Twelve separately wound teeth form the stator ring of a servo motor. Each tooth is a pack of sheets 51 mm long, and this is the repeating sheet: 12.12 million a year. Datum: the motor's axis, with the tooth along y.

- Ring: 80 mm outside, shrunk into a housing; 39.6 mm bore round a spinning magnet rotor.
- The field alternates at 333 Hz; iron loss heats the motor.
- The coil sits on insulating end caps with a saddle 6 mm wide, between y = 21 and 35.
- Each end cap has two pegs, 2.4 long, at (±1.6, 37.8), pressed into 1.8 mm holes in the pack; they taper from 1.88 mm at the root to 1.76 at the tip.
- Packs must hold together for winding without glue or welds.
- Each pack begins with a different sheet, pierced 1.5 mm at (0, 24) and (0, 34), so that it doesn't lock to the pack before; 101 of this sheet follow.
- Finished teeth must slide together along the axis into a ring that can't spread before the housing goes on.

At 12 million a year only a progressive die makes sense, and it can stack the packs as well. The sheet is 0.5 mm M400-50A, thin enough to limit eddy currents at 333 Hz.

The tooth is 6 mm wide, to match the saddle, and spreads to 8.8 mm at the bore to gather flux. Its flux splits two ways in the yoke, so each side needs 3 mm of iron; there is about 3.8 mm at the joints and 3.2 mm beside the peg holes.

Two half-shears on the tooth's centre line, 0.25 mm high, press into the sheet before with 0.02 mm of grip. Lying along the flux, they enclose none of it, so they form no shorted loop.

One flank has a round tongue of R1 on a narrower neck, the other a groove 0.02 mm larger in radius. They slide together along the axis but hook against being pulled apart.

The model, in build123d:

```python
"""Lamination. Two half-shears lock each sheet into the one before it, in the die; they lie along the flux, so they enclose none."""

from math import cos, radians, sin, tan
from build123d import *

TEETH = 12
STATOR_D = 80
STATOR_BORE = 39.6
SHEET_T = 0.5
SLOT_ANGLE = 360 / TEETH
TOOTH_W, TIP_W, TIP_BACK, YOKE_IN, SLOT_ROUND = 6, 8.8, 21, 35, 0.5
TONGUE_AT, TONGUE_R, TONGUE_OUT, TONGUE_ROUND, TONGUE_PLAY = 38.1, 1, 0.9, 0.25, 0.02  # its head hooks into the next tooth
INTERLOCKS, INTERLOCK_D, INTERLOCK_H, INTERLOCK_GRIP = [(0, 24), (0, 34)], 1.5, 0.25, 0.02
CAP_PEGS = [(-1.6, 37.8), (1.6, 37.8)]
CAP_PEG_HOLE = 1.8
ON_FLOOR = (Align.CENTER, Align.CENTER, Align.MIN)


def polar(r, angle):
    """The point at that radius, turned anticlockwise from +Y."""
    return -r * sin(radians(angle)), r * cos(radians(angle))


def slot_middle(y, back=0):
    """How far from the tooth's middle the slot's middle lies, or a line that stays so far back from it."""
    return y * tan(radians(SLOT_ANGLE / 2)) - back / cos(radians(SLOT_ANGLE / 2))


def tooth_outline():
    """Its tongue slides along the axis into the next tooth's groove and hooks there, so the closed ring can't spread."""
    far = STATOR_D / 2 + 1
    half = [(slot_middle(far), far), (slot_middle(YOKE_IN), YOKE_IN), (TOOTH_W / 2, YOKE_IN), (TOOTH_W / 2, TIP_BACK),
            (TIP_W / 2, TIP_BACK), (TIP_W / 2, STATOR_BORE / 2 - 2)]
    tongue, groove = [Vector(-TONGUE_OUT, TONGUE_AT).rotate(Axis.Z, side * SLOT_ANGLE / 2) for side in (1, -1)]
    with BuildSketch() as tooth:
        Polygon(*half, *[(-x, y) for x, y in reversed(half)], align=None)
        Circle(STATOR_D / 2, mode=Mode.INTERSECT)
        Circle(STATOR_BORE / 2, mode=Mode.SUBTRACT)
        fillet(tooth.vertices().filter_by(lambda v: abs(v.X) < TIP_W / 2 + 0.1), SLOT_ROUND)
        with Locations(tongue):
            Circle(TONGUE_R)
        with Locations(groove):
            Circle(TONGUE_R + TONGUE_PLAY, mode=Mode.SUBTRACT)
        for side in (1, -1):
            fillet(tooth.vertices().sort_by_distance(polar(TONGUE_AT, side * SLOT_ANGLE / 2))[:2], TONGUE_ROUND)
        with Locations(*CAP_PEGS):
            Circle(CAP_PEG_HOLE / 2, mode=Mode.SUBTRACT)
    return tooth.sketch


with BuildPart() as lamination:
    extrude(tooth_outline(), SHEET_T)
    with Locations(*INTERLOCKS):
        Cylinder((INTERLOCK_D + INTERLOCK_GRIP) / 2, SHEET_T + INTERLOCK_H, align=ON_FLOOR)
        Cylinder(INTERLOCK_D / 2, INTERLOCK_H, align=ON_FLOOR, mode=Mode.SUBTRACT)

result = lamination.part
```
